In a small direct-drive camera motor, a ring nut clamps a stack on a 16.96 mm shaft. The magnet rotor, 17 mm in bore and 24.7 mm outside, must sit 2 mm above the upper ball bearing to line up with its windings. The bearing's inner ring is 20 mm in bore and 22.6 mm outside; its outer ring stands still and begins at 22.7 mm. Something has to fill that 2 mm and pass on the clamping force, about 500 N, without touching the outer ring. Each drone has two such drives, which makes 120 pieces a year.

The clamping force must reach the inner ring alone. I make the outside 22 mm, which stays 0.35 mm clear of the standing outer ring all round and still overlaps the inner ring by 1 mm. That contact is 66 mm², so 500 N presses with about 8 MPa, little for 6061.

The bore is 17.1 mm, a loose fit on the shaft with 0.07 mm to each side. The shaft centres the rotor by itself, so this ring needs no close fit.

Only the length matters: 2 mm, with parallel faces, since a wedge would tilt the rotor and load the bearing unevenly. It is turned, bored and parted from bar, then faced to length.

The part in CadQuery (millimetres):

```python
"""Rotor spacer."""

import cadquery as cq

BEARING_W = 4
BEARING_Z = 6
BEARING_GAP = 2
BEARING_TOP = BEARING_Z + 2 * BEARING_W + BEARING_GAP
ROTOR_Z = 18
ROTOR_SPACER = (22, 17.1, ROTOR_Z - BEARING_TOP)


def sleeve(outside, bore, length):
    tube = cq.Workplane("XY").circle(outside / 2)
    if bore:
        tube = tube.circle(bore / 2)
    return tube.extrude(length)


result = sleeve(*ROTOR_SPACER)
```
